In a camera gimbal's motor joint, the bearings' inner rings must be held on a hollow aluminium shaft. Datum: outer face of the last inner ring, z towards the shaft's end.

- Shaft: male thread M14 x 1 from z = 0.8 to 5.0, the shaft's end.
- Inner ring: 15 to 17.9 mm in diameter. The outer ring begins at 18.3 mm and must stay free.
- A ring magnet, 16 mm in diameter, is glued on the shaft's end. A sensor reads its field.
- The housing around is bored to 24 mm. In one joint the bore reaches z = 5.8, so a tool can come only from the end, and a lip narrows it to 22 mm up to z = 1.5.
- Pull along the shaft: 250 N in a hard landing.
- 300 a year: three joints per craft.

The magnet rules out steel: half a millimetre away, it would draw the field aside. I turn and thread the nut from 7075 bar, which also expands with the aluminium shaft.

It is 4.5 mm high and so ends 0.5 mm below the magnet. About 3.7 mm of thread engages, with some 75 mm² in shear, and 250 N makes 3 MPa. The nut has no lock of its own, so its thread is set with thread-locking adhesive, or the craft's vibration could work it loose.

The outside is 19 mm. A chamfer of 0.7 mm on the lower edge brings the bearing face down to 17.6 mm, so it presses on the inner ring and can't touch the outer one.

Two flats, 17 mm apart and 2 mm high, lie at the top. A slotted tube spanner reaches them along the shaft, with 2.5 mm of room around the nut. It is tumbled and left bare, as it sits inside the joint.

CAD program (FreeCAD, mm):

```python
"""Shaft nut. Clamps the inner rings, with a spacer between two, on the shaft, so that its force doesn't cross the balls."""

import FreeCAD as App
import Part
from FreeCAD import Vector

NUT_THREAD = 14
NUT_D = 19
NUT_L = 4.5
NUT_FLATS = 17
NUT_FLAT_H = 2
SHAFT_NUT = [(NUT_D, 0, 0.7), (NUT_D, NUT_L, 0.5), (NUT_THREAD - 1, NUT_L, 0.6), (NUT_THREAD - 1, 0, 0.6)]


def corners(section):
    """A turned section as points in the XZ plane, with its chamfers cut."""
    points = [Vector(p[0] / 2, 0, p[1]) for p in section]
    out = []
    for k, (p, given) in enumerate(zip(points, section)):
        beside = (points[k - 1], points[(k + 1) % len(points)])
        out += [p + (q - p).normalize() * given[2] for q in beside] if len(given) > 2 else [p]
    return out


def turned(section):
    """The face that is revolved about z."""
    points = corners(section)
    return Part.Face(Part.makePolygon(points + points[:1]))


nut = turned(SHAFT_NUT).revolve(Vector(0, 0, 0), Vector(0, 0, 1), 360)
nut = nut.cut(Part.makeCylinder(NUT_THREAD / 2, NUT_L))
for y in (NUT_FLATS / 2, -NUT_FLATS / 2 - 4):
    nut = nut.cut(Part.makeBox(NUT_D, 4, 2 * NUT_FLAT_H, Vector(-NUT_D / 2, y, NUT_L - NUT_FLAT_H)))  # spanner flats

result = nut.removeSplitter()
Part.show(result)
```
